Two people lift a 43 kg battery module by a recess in each side. This part forms the recess behind the case wall.
- The wall is 1.2 mm steel with an opening 123 mm long and 36 mm high. Measure from the centre of that opening and from the wall's inside face.
- Four fingers, about 80 mm across, pull upward with 210 N.
- Cell rows are lowered past the inside of the wall, 13 mm from it, and must not catch.
- A bracket on the same wall starts 32.5 mm above the centre.
- Fingers must not reach the cells through the recess.
- The same part serves both sides: 8,000 a year.

The pocket should be as deep as the cell rows allow. It reaches 12 mm in from the wall, which leaves them 1 mm. With the wall's own thickness, the fingers get 12 mm of depth, a fingertip hold. That is too little to carry 21 kg safely in one hand: the whole end joint of the fingers should go in, about 25 mm, and the pocket misses that by 13 mm. The cells bar a deeper one, so the recess must not be the only hold. Each person's other hand has to go under the case floor, which leaves about 105 N here. It gets there only if the module stands on two battens, about 40 mm high, that run from side to side under its front and rear. From a flat floor the fingertips would have to raise the full 210 N first, and a slip would crush the hand below. I have asked the case's designer for a label beside each recess, 80 × 50 mm, that calls for both, the second hand and the battens, and the packing's designer for two wooden battens with each module, 40 × 40 × 440 mm. Neither is settled yet, and the pocket must not be released for making until both are. Without the second hand this recess is no safe hold.

It is a hat section in 1.2 mm DC01, blanked in one stroke and folded, with both ends folded down to close it towards the cells. Flanges 14 mm wide above and below the opening lie on the wall for spot welding. The upper one ends 32 mm from the centre, 0.5 mm short of the bracket.

The fingers bear on the upper wall. Suppose it stood out alone from its flange, with the whole load at the back: 210 × 10.8 / (80 × 1.2² / 6) = 118 MPa, under the 140 MPa I count on for DC01. In fact the back supports it too. Small reliefs at the rear corners keep the folds apart.

The part in CadQuery (millimetres):

```python
"""Lifting pocket. A hat section with folded ends. z = 0 lies on the inside of the wall."""

import cadquery as cq

SHEET, SHEET_R, CORNER_GAP = 1.2, 1.2, 0.2
POCKET_L = 123
POCKET_H = 36
POCKET_DEPTH = 12
POCKET_FLANGE = 14

tip, bend = POCKET_H / 2 + POCKET_FLANGE, SHEET + SHEET_R
END_W = POCKET_H - 2 * CORNER_GAP

# right half of the hat section, (y, z)
POCKET_HAT = [
    (POCKET_H / 2 + SHEET, POCKET_DEPTH),
    (POCKET_H / 2 + SHEET, SHEET),
    (tip, SHEET),
    (tip, 0),
    (POCKET_H / 2, 0),
    (POCKET_H / 2, POCKET_DEPTH - SHEET),
]


def at_bend(edge):
    return abs(edge.Center().y) < POCKET_H / 2 + 1.5 * SHEET


def inside_bend(edge):
    return at_bend(edge) and SHEET / 2 < edge.Center().z < POCKET_DEPTH - SHEET / 2


def outside_bend(edge):
    return at_bend(edge) and not inside_bend(edge)


hat = (
    cq.Workplane("YZ")
    .polyline(POCKET_HAT + [(-y, z) for y, z in reversed(POCKET_HAT)])
    .close()
    .extrude(POCKET_L / 2 - CORNER_GAP, both=True)
)
hat = hat.edges("|X").filter(inside_bend).fillet(SHEET_R)
hat = hat.edges("|X").filter(outside_bend).fillet(bend)

# room for the folded ends
hat = hat.cut(
    cq.Workplane("XY", origin=(0, 0, POCKET_DEPTH))
    .rarray(POCKET_L + 2 * SHEET, 1, 2, 1)
    .box(2 * bend, 2 * tip, 2 * bend)
)

ends_inside = (
    cq.Workplane("XY", origin=(0, 0, CORNER_GAP))
    .box(POCKET_L, END_W, POCKET_DEPTH - SHEET - CORNER_GAP, centered=(True, True, False))
    .edges("|Y and >Z")
    .fillet(SHEET_R)
)
ends = (
    cq.Workplane("XY", origin=(0, 0, CORNER_GAP))
    .box(POCKET_L + 2 * SHEET, END_W, POCKET_DEPTH - CORNER_GAP, centered=(True, True, False))
    .edges("|Y and >Z")
    .fillet(bend)
    .cut(ends_inside)
)

# corner reliefs
reliefs = (
    cq.Workplane("XY", origin=(0, 0, POCKET_DEPTH))
    .rarray(POCKET_L + 2 * SHEET, POCKET_H + 2 * SHEET, 2, 2)
    .box(*[2 * (bend + CORNER_GAP)] * 3)
)

result = hat.union(ends).cut(reliefs)
```
